Seven cross members tie the two girders of a rail cart together and hold up the deck between them. Each has an upright web 15 mm thick, welded under the deck, and needs a lower flange.

The flange fits between the girders' inner faces, 594 mm to each side of the cart's centreline. The web stands on its upper face, along its middle. The deck's underside is 425 mm above the middle of the flange's thickness. The spread load on the deck bends each member by 3.6 kN m at mid-span, and the flange also steadies the web's lower edge. Indoor use; 420 a year.

A plain rectangle does this job: 1,188 mm long to meet both girders, 200 mm wide and 20 mm thick, laser-cut from S235. There are no holes or copes, so it can go in either way round.

The load is small. 3.6 kN m over a lever of 425 mm is a pull of 8.5 kN, and 200 × 20 = 4,000 mm² carries it at about 2 MPa. Strength therefore doesn't set the size, and a lighter plate would carry the deck. What the width gives is sideways stiffness: the flange reaches 92 mm beyond the web on each side, so the web's lower edge can't bow. It also leaves open room for a fillet weld along both sides of the web.

The model, in build123d:

```python
"""Cross flange."""

from build123d import *

GAUGE, SIDE_PLAY = 1435, 5.5  # between the heads of 43 kg/m rails
WHEEL_W = 130
FLANGE_T = 25
WHEEL_X = GAUGE / 2 - SIDE_PLAY - FLANGE_T + WHEEL_W / 2
THICK = 20
GIRDER_W = 316
WEB_IN = WHEEL_X - GIRDER_W / 2
CROSS_FLANGE_W = 200


def outline(points, rounds=()):
    """A closed outline; rounds: (index of a corner, radius)."""
    with BuildSketch() as sketch:
        with BuildLine():
            Polyline(*points, close=True)
        make_face()
        for index, radius in rounds:
            fillet(sketch.vertices().sort_by_distance((*points[index], 0))[0], radius)
    return sketch.sketch


def oblong(x0, x1, y0, y1, radius=0):
    return outline([(x0, y0), (x1, y0), (x1, y1), (x0, y1)], [(k, radius) for k in range(4) if radius])


shape = oblong(-WEB_IN, WEB_IN, -CROSS_FLANGE_W / 2, CROSS_FLANGE_W / 2)
thickness = THICK
holes = ()

with BuildPart() as part:
    with BuildSketch():
        add(shape)
        for x, y, d in holes:
            with Locations((x, y)):
                Circle(d / 2, mode=Mode.SUBTRACT)
    extrude(amount=thickness / 2, both=True)

result = part.part
```
